A street-side transformer cabinet has a door handle that hangs straight down when locked. A padlock must tie the handle to the lock plate behind it. We need the fixed lug that the shackle passes through.

Take the plate's outer face as datum. The plate is stainless 304, 15 mm thick. The handle's lever is 18 mm wide and stands between 2 and 20 mm off the plate. A 9 mm hole crosses it from side to side, 11 mm off the plate and 92 mm below the handle's pivot. To open, the lever swings left; the lug stands on its right. There the plate reaches 22 mm from the lever's centreline, and 22 mm below the hole.

Allow for a passer-by who drags the handle's end sideways with 500 N: the padlock passes all of it to the lug, at the hole. The lug is out in rain and road salt. 300 a year.

The lug only has to hold a shackle level with the handle's hole, so it is a flat tab welded by its foot to the lock plate. It is laser-cut from 6 mm stainless 304, the plate's own steel, which suits the weld. Road salt will stain it brown and pit it lightly, as it will the plate; 6 mm has steel to spare for that.

The hole is 9 mm, like the handle's, and its centre is 11 mm up, so the two line up.

The handle pulls across the tab's thin direction. With a foot 26 mm wide, 500 N at 11 mm gives 500 × 11 / (26 × 6² / 6) = 35 MPa. A 3 mm tab would see four times that, about 140 MPa, and would leave little for a lever in place of a hand.

The tab is 22 mm high, which leaves 6.5 mm of steel over the hole: enough to hold, and little enough for a shackle to reach round. It narrows from 26 to 22 mm, and its top corners are rounded to 8 mm beside the hand that works the handle.

The part in OpenSCAD (millimetres):

```openscad
// Padlock lug. A padlock goes through it and the handle.

$fn = 96;

PADLOCK_HOLE = 9;
PADLOCK_OUT = 11;
PADLOCK_LUG_W = 26;
PADLOCK_LUG_T = 6;
PADLOCK_LUG_R = 8;  // top corners

eps = 0.01;

w = PADLOCK_LUG_W / 2;
lean = atan((w - PADLOCK_OUT) / (2 * PADLOCK_OUT));  // of the sides, from upright

// An arc about center, from one angle to another.
function arc(center, r, from, to, steps = 24) =
    [for (i = [0:steps])
        let (a = from + (to - from) * i / steps)
        center + r * [cos(a), sin(a)]];

module outline() {
    u = PADLOCK_OUT - PADLOCK_LUG_R * tan(45 - lean / 2);
    v = 2 * PADLOCK_OUT - PADLOCK_LUG_R;
    polygon(concat(
        [[-w, 0], [w, 0]],
        arc([u, v], PADLOCK_LUG_R, lean, 90),
        arc([-u, v], PADLOCK_LUG_R, 90, 180 - lean)
    ));
}

module lug() {
    rotate([90, 0, 90])
        difference() {
            linear_extrude(PADLOCK_LUG_T)
                outline();
            translate([0, PADLOCK_OUT, -eps])
                cylinder(h = PADLOCK_LUG_T + 2 * eps, d = PADLOCK_HOLE);
        }
}

lug();
```
